This lever links a toilet fill valve's float to its pilot nozzle. Datum: valve axis and top of the cap's flat deck; x forward, z up, y sideways, in mm.

- Cap: 3 mm pivot pins at x 4, z 5.5, between y ±25.4 and ±27; posts inward to ±22.2. A stop at x 30, z 1.7 ends the opening swing. Shut is 6.5 degrees further, float rising.
- Pad: rubber, 5.2 across, 3 thick; exposed face at x −6, z 9.4 when open.
- Float: channel 15.4 × 9.4, leaning 9 degrees, foot outward. Its back is 51.1 from the axis, measured square to the lean from a point at z −98. A spring tooth 5.6 wide and 2.4 high bites 1.7, centred 24 up the lean from that point. The float needs five positions, 5.4 apart: this one, one below and three above. It also needs end stops, which act on the underside of its catch, 0 up the lean, and on its rim beside the channel's back, 24.7 up.
- Jet: leaves forward at x 35, y −15, z −16; turn it down into the float. The float's pocket for it is open in front, with side walls at y −30 to −28.4 and −9.8 to −8.2. They reach up to z −59.5, or −43.5 with the float at its highest.

About 6 N acts at the pad. Wet, 5 to 45 °C, 73,000 cycles, 300,000 a year.

Loads are small but three features must flex or snap, so the lever is one PP injection moulding, with slides for the leg, the hood and the two pivot holes.

Two arms, 2.4 mm thick, spread 1.4 mm each to pass the pins. Over 16 mm of free length that is 3 × 2.4 × 1.4 / (2 × 16²) = 2.0% strain, acceptable for PP.

The leg is a 15 × 9 mm channel, light but stiff, with 0.2 mm of play on each side in the float. Five notches, 2.8 mm high and 1.7 mm deep, take the tooth. A lug on its side is the upper stop. Its end is a spring tongue with a ramped barb: the float pushes on over it and then cannot fall off.

Six ribs grip the pad, and the spaces between them take the displaced rubber. A hollow hood beside the leg turns the jet down. The cover over the pivot is hollow too, to keep walls even.

The part in CadQuery (millimetres):

```python
"""Lever."""

from math import radians, sqrt, tan

import cadquery as cq

DRAFT = 1
FINE_DRAFT = 0.6
PLAY = 0.2
PILOT_X = -6
PIVOT_X = 4
PIVOT_Z = 5.5
PIN_R = 1.5
PAD_R = 2.6
PAD_T = 3
PAD_Z = 9.4
PAD_PROUD = 0.9
PAD_ROOM, PAD_RIBS, PAD_RIB_ARC, PAD_GRIP = 0.4, 6, 20, 0.2
LEVER_WALL, COVER_R, COVER_LONG, COVER_ROUND, COVER_DRAFT, COVER_BLEND = 1.8, 22.8, 8.3, 3, 3, 4
COVER_FLAT, FLAT_X, COVER_EDGE, COVER_TAIL, TAIL_X = 22, (-6, 13), 1.7, 5.9, -26
TAIL_SLOPE = [(34.3, 6.3), (29, 20)]
CROWN_R, CROWN_X, CROWN_Z = 125, -4.5, 19
TOP_R, TOP_LONG, TOP_DEPTH, TOP_RIB_T, TOP_RIBS = 20.5, 9.5, 3.5, 1.5, (-4.7, 7, 16.3)
PIT_X, PIT_L, PIT_W, PIT_Z = -2, 7.5, 2.4, 13.8
ARM_R, ARM_T, ARM_X, ARM_ROOT, ARM_TOP = 28, 2.4, 2.5, -12, 10
GRIP = [(-2.5, ARM_TOP), (-0.7, 12), (10.2, 11.3), (8.3, 4), (6, COVER_EDGE)]
FIN_X, FIN_Z, FIN_R, FIN_PITCH, FIN_ARC = 26.8, -5, 19.6, 4.4, 84
LOBE_NEAR, LOBE_FAR, LOBE_SLOT, LOBE_SLOT_TOP, LOBE_WALL = -27.4, -4.5, -10.4, -39, 1.6
LOBE_FRONT = [(36.2, -6.4), (51, -12.4), (58.7, -30), (50.7, -58.5)]
LOBE_BACK = [(38.7, -52), (34.4, -18), (34.4, -12)]
TILT, FLOAT_DROP = 9, 98
LEG_BACK, LEG_FRONT, LEG_HALF, LEG_WEB, LEG_DRAFT = 51.3, 60.3, 7.5, 2.8, 4
LEG_END, LEG_TOP, LEG_BEND, LEG_ARC = -10, 85, 9, 79
TONGUE_W = 7.6
TONGUE_L = 25
TONGUE_SLIT = 1.1
TONGUE_BARB = 1.5
RACK_PITCH, RACK_UP, RACK_DOWN, RACK_W, RACK_H, RACK_DEPTH, TOOTH_Z = 5.4, 3, 1, 6.4, 2.8, 1.7, 24
RIM = (35, 11.3)


def turned(*outline, arc=360, x=0):
    """An (r, z) outline revolved about the vertical axis at x."""
    return cq.Workplane("XZ", origin=(x, 0, 0)).polyline(outline).close().revolve(arc, (0, 0, 0), (0, 1, 0))


def across(*outline, half=70):
    """An (x, z) outline extruded along Y."""
    return cq.Workplane("XZ").polyline(outline).close().extrude(half, both=True)


def block(x0, x1, y0, y1, z0, z1, angle=DRAFT, plane="XY"):
    """A rectangle extruded from z0 to z1; it narrows on the way, or widens if the angle is negative."""
    if angle < 0:
        grow = abs(z1 - z0) * tan(radians(-angle))
        return block(x0 - grow, x1 + grow, y0 - grow, y1 + grow, z1, z0, -angle, plane)
    return (
        cq.Workplane(plane)
        .workplane(offset=z0)
        .center((x0 + x1) / 2, (y0 + y1) / 2)
        .rect(x1 - x0, y1 - y0)
        .extrude(z1 - z0, taper=angle)
    )


def oval(x, long, r, z0, z1, angle=DRAFT, turn=0):
    """A slot centred on x, from z0 to z1; it narrows on the way, or widens if the angle is negative."""
    end = r - abs(z1 - z0) * tan(radians(angle))
    return (
        cq.Workplane("XY", origin=(x, 0, z0))
        .slot2D(long + 2 * r, 2 * r, turn)
        .workplane(offset=z1 - z0)
        .slot2D(long + 2 * end, 2 * end, turn)
        .loft(ruled=True)
    )


def crown(depth):
    """All that lies under the lever's curved top by this depth."""
    return cq.Workplane("XZ", origin=(CROWN_X, 0, CROWN_Z - CROWN_R)).circle(CROWN_R - depth).extrude(40, both=True)


def cover_section(z):
    """The cover's drafted outline at this height: a slot that blends into the leg."""
    inset = (z - COVER_EDGE) * tan(radians(COVER_DRAFT))
    r, half, end = COVER_R - inset, LEG_HALF - 0.1 - inset, COVER_LONG + COVER_R + 10 - inset
    reach, y = COVER_R + COVER_BLEND, LEG_HALF - 0.1 + COVER_BLEND
    x = sqrt(reach**2 - y**2)
    touch_x, touch_y = COVER_LONG + x * r / reach, y * r / reach
    return (
        cq.Workplane("XY", origin=(0, 0, z))
        .moveTo(end, half)
        .lineTo(COVER_LONG + x, half)
        .tangentArcPoint((touch_x, touch_y), relative=False)
        .tangentArcPoint((COVER_LONG, r), relative=False)
        .lineTo(0, r)
        .tangentArcPoint((0, -r), relative=False)
        .lineTo(COVER_LONG, -r)
        .tangentArcPoint((touch_x, -touch_y), relative=False)
        .tangentArcPoint((COVER_LONG + x, -half), relative=False)
        .lineTo(end, -half)
        .close()
        .val()
    )


def floated(body):
    """A body drawn in the float's frame, put in its place on the lever."""
    return body.rotate((0, 0, 0), (0, 1, 0), -TILT).translate((0, 0, -FLOAT_DROP))


def lobe_front(near, far, slot, cheek, step):
    """The lobe's width from near to far, slotted up to the step, extruded along X and narrowing toward the front."""
    return block(near, far, -70, 0, 30, 62, FINE_DRAFT, "YZ").cut(
        block(slot, cheek, -80, step, 30, 62, -FINE_DRAFT, "YZ")
    )


def lobe_side(back, inset=0):
    """The lobe's curved front, closed by the points in back, extruded along Y."""
    side = (
        cq.Workplane("XZ")
        .moveTo(*LOBE_FRONT[0])
        .threePointArc(LOBE_FRONT[1], LOBE_FRONT[2])
        .tangentArcPoint(LOBE_FRONT[3], relative=False)
        .polyline(back, includeCurrent=True)
        .close()
    )
    if inset:
        side = side.offset2D(-inset, "intersection")
    return side.extrude(40, both=True)


def lobe_room(wall):
    return lobe_side([(46, -67), (20, -67), (20, -5)], wall).intersect(
        lobe_front(LOBE_NEAR + wall, LOBE_WALL - wall - LEG_HALF, LOBE_SLOT - wall, 0, LOBE_SLOT_TOP + wall)
    )


wall, inner, web, nose = LEVER_WALL, LEG_HALF - LEVER_WALL, LEG_FRONT - LEG_WEB, COVER_LONG + COVER_R

# Cover: a rounded skirt that blends into the leg, with a flat at each pivot, a raised rim and three ribs
skirt = cq.Solid.makeLoft([cover_section(COVER_EDGE), cover_section(CROWN_Z)], True)
lever = cq.Workplane(obj=skirt).intersect(crown(TOP_DEPTH))
lever = lever.faces(">Z").edges("not >X").fillet(COVER_ROUND)
for x, half in ((nose + COVER_BLEND - 1, LEG_HALF), (nose - 0.2, inner + 0.3)):
    lever = lever.cut(block(x, 60, -half, half, 0, CROWN_Z))
lever = lever.union(oval(TOP_LONG / 2, TOP_LONG, TOP_R + 0.5, PIVOT_Z, CROWN_Z + 1, 2).intersect(crown(0)))
well = oval(TOP_LONG / 2, TOP_LONG, TOP_R - TOP_RIB_T, CROWN_Z + 1, PIVOT_Z, 2).cut(crown(TOP_DEPTH - 0.2))
for x in TOP_RIBS:
    well = well.cut(block(x - TOP_RIB_T / 2 - 0.3, x + TOP_RIB_T / 2 + 0.3, -30, 30, PIVOT_Z, CROWN_Z + 2, 1.6))
lever = lever.cut(well)
flat = block(*FLAT_X, COVER_FLAT, 30, COVER_EDGE, CROWN_Z, -DRAFT)
lever = lever.cut(flat).cut(flat.mirror("XZ"))

# Two spring arms run from a sloping apron at the back to the pivots
hoop = oval(ARM_X + 20, 40, ARM_R, COVER_EDGE, CROWN_Z)
gap = oval(ARM_X + 20, 40, ARM_R - ARM_T, COVER_EDGE, CROWN_Z, -DRAFT).intersect(
    block(ARM_ROOT, 90, -40, 40, COVER_EDGE, CROWN_Z, -DRAFT)
)
arms = hoop.cut(gap).intersect(across((TAIL_X, COVER_EDGE), (TAIL_X, ARM_TOP - 0.5), *GRIP))
lever = lever.union(arms)
lever = lever.cut(turned(*TAIL_SLOPE, (45, TAIL_SLOPE[1][1]), (45, TAIL_SLOPE[0][1]), x=COVER_LONG))

# Hollow underside, room to rock, and the pivot holes
room = (
    oval(COVER_LONG / 2, COVER_LONG, COVER_R - wall - 0.4, COVER_EDGE, CROWN_Z, COVER_DRAFT)
    .intersect(block(-40, 40, wall - COVER_FLAT, COVER_FLAT - wall, COVER_EDGE, CROWN_Z, COVER_DRAFT))
    .intersect(crown(TOP_DEPTH + wall))
)
lever = lever.cut(room)
apron_top = ARM_TOP - wall - 0.5
lever = lever.cut(
    oval(ARM_X + 20, 40, ARM_R - ARM_T, COVER_EDGE, apron_top).intersect(
        block(-40, ARM_ROOT - wall, -40, 40, COVER_EDGE, apron_top)
    )
)
lever = lever.cut(across((TAIL_X, 0), (0, 0), (0, COVER_EDGE), (TAIL_X, COVER_TAIL)))
for y in (ARM_R, -ARM_R):
    lever = lever.cut(
        cq.Workplane("XZ", origin=(PIVOT_X, y, PIVOT_Z)).circle(PIN_R + PLAY / 2).extrude(1.5 * wall, both=True)
    )

# Socket for the pad: ribs with a lead-in and a barb grip it, and the rubber that they displace goes between them
mouth, seat, roof, bore, fit = PAD_Z + PAD_PROUD, PAD_Z + PAD_T, CROWN_Z - TOP_DEPTH - 1, PAD_R + PAD_ROOM, PAD_R - PAD_GRIP
lever = lever.union(
    turned((bore + 0.05, mouth), (bore + 1, mouth), (bore + 1.2, roof), (0, roof), (0, seat), (bore, seat), x=PILOT_X)
)
rib = turned((PAD_R + 0.2, mouth), (bore + 0.5, mouth), (bore + 0.5, seat), (fit, seat), (fit, mouth + 0.9),
             (fit - 0.1, mouth + 0.7), arc=PAD_RIB_ARC, x=PILOT_X)
for k in range(PAD_RIBS):
    lever = lever.union(rib.rotate((PILOT_X, 0, 0), (PILOT_X, 0, 1), k * 360 / PAD_RIBS))

# An oblong pit cores it out from above
lever = lever.union(oval(PIT_X, PIT_L - PIT_W, PIT_W / 2 + 1, PIT_Z - 1, roof, -DRAFT, 90))
lever = lever.cut(oval(PIT_X, PIT_L - PIT_W, PIT_W / 2, PIT_Z, CROWN_Z, -DRAFT, 90))

# Leg: a channel that bends down from the cover, with three fins on the bend
lean = (LEG_FRONT - LEG_BACK) * tan(radians(LEG_DRAFT))
channel = [
    (LEG_BACK, -LEG_HALF), (LEG_FRONT, lean - LEG_HALF), (LEG_FRONT, LEG_HALF - lean), (LEG_BACK, LEG_HALF),
    (LEG_BACK, inner), (web, inner - lean), (web, lean - inner), (LEG_BACK, -inner),
]
section = cq.Sketch().face(cq.Wire.makePolygon([cq.Vector(*p) for p in channel], close=True)).vertices(">X").fillet(1.5)
bend_x = LEG_BACK - LEG_BEND
leg = cq.Workplane("XY", origin=(0, 0, LEG_TOP)).placeSketch(section).extrude(LEG_END - LEG_TOP)
bend = (
    cq.Workplane("XY", origin=(0, 0, LEG_TOP))
    .placeSketch(section)
    .revolve(LEG_ARC, (bend_x, 0, 0), (bend_x, -1, 0))
)
lever = lever.union(floated(leg.union(bend)))
lever = lever.union(
    across((nose - 1.5, COVER_EDGE), (nose, COVER_EDGE), (nose + 0.15, ARM_TOP - 1), (nose - 1.5, ARM_TOP - 1), half=inner + 0.2)
)
fin = (
    cq.Workplane("XY", origin=(FIN_X, 0, FIN_Z))
    .polyline([(FIN_R - 4, -0.95), (FIN_R, -0.6), (FIN_R, 0.6), (FIN_R - 4, 0.95)])
    .close()
    .revolve(FIN_ARC, (0, 0, 0), (0, -1, 0))
)
fin = fin.cut(
    floated(cq.Workplane("XZ", origin=(bend_x, 0, LEG_TOP)).circle(LEG_BEND + web - LEG_BACK + 1).extrude(2, both=True))
)
for y in (-FIN_PITCH, 0, FIN_PITCH):
    lever = lever.union(fin.translate((0, y, 0)))

# Notches for the catch, and a stop on the far side that ends the float's travel
deep, half = LEG_FRONT - RACK_DEPTH, RACK_H / 2
notch = across((deep, 0.1 - half), (LEG_FRONT, -0.2 - half), (LEG_FRONT, half), (deep, half), half=RACK_W / 2)
for k in range(-RACK_DOWN, RACK_UP + 1):
    lever = lever.cut(floated(notch.translate((0, 0, TOOTH_Z + k * RACK_PITCH))))
stop = RIM[0] - LEG_BACK * tan(radians(RIM[1])) + RACK_UP * RACK_PITCH
lever = lever.union(
    floated(across((0, 0), (5, -0.75), (5, 0.8), (0, 1.8), half=1.4).translate((LEG_BACK, LEG_HALF + 0.5, stop)))
)

# The leg ends in a spring tongue: its ramp lifts the catch as the float goes on, and its barb is the lower stop
barb, tip, crest = -RACK_DOWN * RACK_PITCH, web + 0.8, LEG_FRONT + TONGUE_BARB
lever = lever.cut(floated(across((tip, LEG_END), (crest, LEG_END), (crest, barb - 0.7), half=LEG_HALF)))
lever = lever.union(
    floated(across((tip, LEG_END), (crest, barb - 0.7), (crest, barb - 0.25), (LEG_FRONT, barb), (tip, barb), half=RACK_W / 2))
)
slit = across((web - 1, LEG_END), (LEG_FRONT, LEG_END), (LEG_FRONT, LEG_END + TONGUE_L), (web - 1, LEG_END + TONGUE_L),
              half=TONGUE_SLIT / 2)
for side in (1, -1):
    lever = lever.cut(floated(slit.translate((0, side * (TONGUE_W + TONGUE_SLIT) / 2, 0))))

# Lobe: a hood that turns the jet down into the float's tray
lobe = lobe_side(LOBE_BACK).intersect(lobe_front(LOBE_NEAR, LOBE_FAR, LOBE_SLOT, 0.3 - LEG_HALF, LOBE_SLOT_TOP))
lobe = lobe.faces("<Y").edges("not %LINE").fillet(0.7)
behind = (
    cq.Workplane("XY")
    .polyline([(0, -LEG_HALF - PLAY), (LEG_BACK, -LEG_HALF - PLAY), (LEG_BACK, -inner - 0.5),
               (web + 0.5, -inner), (web + 0.5, 0), (0, 0)])
    .close()
    .extrude(LEG_TOP + 10)
)
lever = lever.union(lobe.cut(lobe_room(LOBE_WALL)).cut(floated(behind)))

result = lever
```
